- End plate of a light frame that carries a pneumatic gripper at a robot's wrist. The frame has one at each end, and a single part number should serve both: 3,000 a year.
- Between the plates: three 16 mm rods in a row, 48 mm apart, with M8 threads in their ends.
- Robot end: a round stem, 46 mm across, centred on the middle rod. Two M6 screws come out of it, 15 mm to either side of the centre along the row. Its 16 mm bore takes the head of the middle rod's screw.
- Gripper end: a body with four M6 threads, 20 mm across the row and 44 mm along it. A recess in its middle, 16 mm across and 10 mm deep, takes the head of the middle rod's screw.
- Load: about 30 N m of bending in the plane of the rods when the robot brakes with a 3 kg blank.
- Every gram here costs payload. Some coolant.

To make one plate fit both ends, it carries both hole patterns: two M6 threads for the stem and four 6.6 mm holes for the gripper, besides three 9 mm holes for the rods' M8 screws. None of them overlap.

The outline follows the holes. A 52 mm disc in the middle backs the 46 mm stem, and straight flanks taper to 26 mm round ends at the outer rods.

It is 8 mm 6061-T6, laser-cut, drilled, tapped and anodised. At 30 N m each outer rod pulls with 30 / 0.096 = 310 N. About 25 mm inward, at the gripper's holes, 28 mm of width remains, and the bending stress there is 26 MPa. The thickness also gives the stem's screws 8 mm of thread, more than their diameter.

The model, in CadQuery:

```python
"""Cross plate."""

import math
import cadquery as cq

CLEAR = {6: 6.6, 8: 9}
CROSS_PLATE = 8
ROD_SPOTS = [(0, -48), (0, 48), (0, 0)]
END_RADIUS, MIDDLE_RADIUS = 13, 26

# The straight sides are tangent to the middle and end arcs
reach = ROD_SPOTS[1][1]
s = (MIDDLE_RADIUS - END_RADIUS) / reach
c = math.sqrt(1 - s**2)
mx, my = MIDDLE_RADIUS * c, MIDDLE_RADIUS * s
ex, ey = END_RADIUS * c, reach + END_RADIUS * s

blank = (
    cq.Workplane("XY")
    .moveTo(mx, -my)
    .threePointArc((MIDDLE_RADIUS, 0), (mx, my))
    .lineTo(ex, ey)
    .threePointArc((0, reach + END_RADIUS), (-ex, ey))
    .lineTo(-mx, my)
    .threePointArc((-MIDDLE_RADIUS, 0), (-mx, -my))
    .lineTo(-ex, -ey)
    .threePointArc((0, -reach - END_RADIUS), (ex, -ey))
    .close()
    .extrude(CROSS_PLATE)
)

top = cq.Plane(origin=(0, 0, CROSS_PLATE))

result = (
    blank
    # rods
    .copyWorkplane(cq.Workplane(top))
    .pushPoints(ROD_SPOTS)
    .hole(CLEAR[8])
    # hand screws
    .copyWorkplane(cq.Workplane(top))
    .rarray(20, 44, 2, 2)
    .hole(CLEAR[6])
    # stem threads
    .copyWorkplane(cq.Workplane(top))
    .pushPoints([(0, 15), (0, -15)])
    .hole(6)
)
```
